Cables pass from a control box down into the aluminium pole beneath it. Design the piece that bridges the gap and keeps them off the metal edges.

- Pole: 50 mm across, 2 mm wall, with a 12 mm hole in its top.
- Box: a 3 mm floor with a 12 mm hole, its underside 15 mm above the top of the pole. The box comes down from above.
- One coiled cable, 5 mm across. A crimped sleeve on it, 8 mm across, rests on this piece inside the box and takes the coil's pull, say 50 N.
- Two battery leads, 1.8 mm each, which must stay apart from each other and from the sleeve.
- Nothing may stand up above the box's floor.
- Rain runs along the pole; the piece must insulate.

Quantity: 120 a year.

Both metal holes are 12 mm, so the piece is a stepped pin: 11.9 mm noses at both ends and a 16 mm body between, 15 mm long. The lower nose is 4 mm long, and the upper one fills the 3 mm floor, flush inside. The shoulders hold it in place, and it is bonded to the box.

PVC insulates, glues well and turns easily from bar. The three holes are drilled in a jig.

Their layout is tight. The cable's 5.1 mm hole sits 2.2 mm off centre, and the two 2 mm holes for the leads lie 3.4 mm to the other side, 3.2 mm apart. That leaves about 1.2 mm of plastic between the leads and towards the outside, and 0.8 mm from the sleeve to the leads' holes.

The lower shoulder is flat and the pole is round, so it touches along the crown only, with 1.3 mm of gap at its sides. Rain can get in there and past the nose, which has 0.05 mm of play all round, so the piece is set in the pole with neutral-curing silicone sealant, which fills the gap all round the nose and doesn't attack the metal.

A lower nose only as long as the tube wall is thick, 2 mm, would be too short to keep the cables off the edge of the pole's hole. It would end level with that edge at the crown, where a pulled cable turns along the pole, and 0.8 mm short of it at the sides. At 4 mm, the nose ends at least 1.2 mm past the edge all round.

CAD program (build123d, mm):

```python
"""Cable bush."""

from build123d import *

LEAD_IN = 0.4
BOND = 0.1
CABLE_D = 5
TUBE_D, TUBE_WALL = [26, 34, 42, 50], 2
CLAMP_PAD = 40
BOX_FLOOR = 3
CONDUIT_D = 16
CONDUIT_NOSE_D = 12
CONDUIT_NOSE_L = TUBE_WALL + 2  # ends past the edge of the pole's hole, by 2 at the crown and 1.2 at the sides
CABLE_AT = -2.2
LEAD_AT = (1.6, 3.4)
LEAD_HOLE_D = 2
Z = Vector(0, 0, 1)
UP = (Align.CENTER, Align.CENTER, Align.MIN)
SIDES = (-1, 1)


def half_section(points):
    """The (radius, z) outline of a turned piece, to revolve about z."""
    return Face(Wire.make_polygon([(r, 0, z) for r, z in points]))


def drill(at, way, d, depth, lead=0):
    with Locations(Plane(at, z_dir=way)):
        Cylinder(d / 2, depth, align=UP, mode=Mode.SUBTRACT)
        if lead:
            Cone(d / 2 + lead, d / 2, lead, align=UP, mode=Mode.SUBTRACT)


r, n, h, c = CONDUIT_D / 2, (CONDUIT_NOSE_D - BOND) / 2, CLAMP_PAD - TUBE_D[3] / 2, 0.3
top = h + BOX_FLOOR
# The lower nose and its shoulder are set in the pole with silicone sealant
with BuildPart() as bush:  # a hole for the coiled cable, whose crimped stop bears on the top, and one for each battery lead
    revolve(half_section([(0, -CONDUIT_NOSE_L), (n - c, -CONDUIT_NOSE_L), (n, c - CONDUIT_NOSE_L), (n, 0), (r, 0), (r, h), (n, h), (n, top - c), (n - c, top), (0, top)]), Axis.Z)
    drill((0, CABLE_AT, -CONDUIT_NOSE_L), Z, CABLE_D + BOND, top + CONDUIT_NOSE_L, LEAD_IN)
    for s in SIDES:
        drill((s * LEAD_AT[0], LEAD_AT[1], -CONDUIT_NOSE_L), Z, LEAD_HOLE_D, top + CONDUIT_NOSE_L)

result = bush.part
```
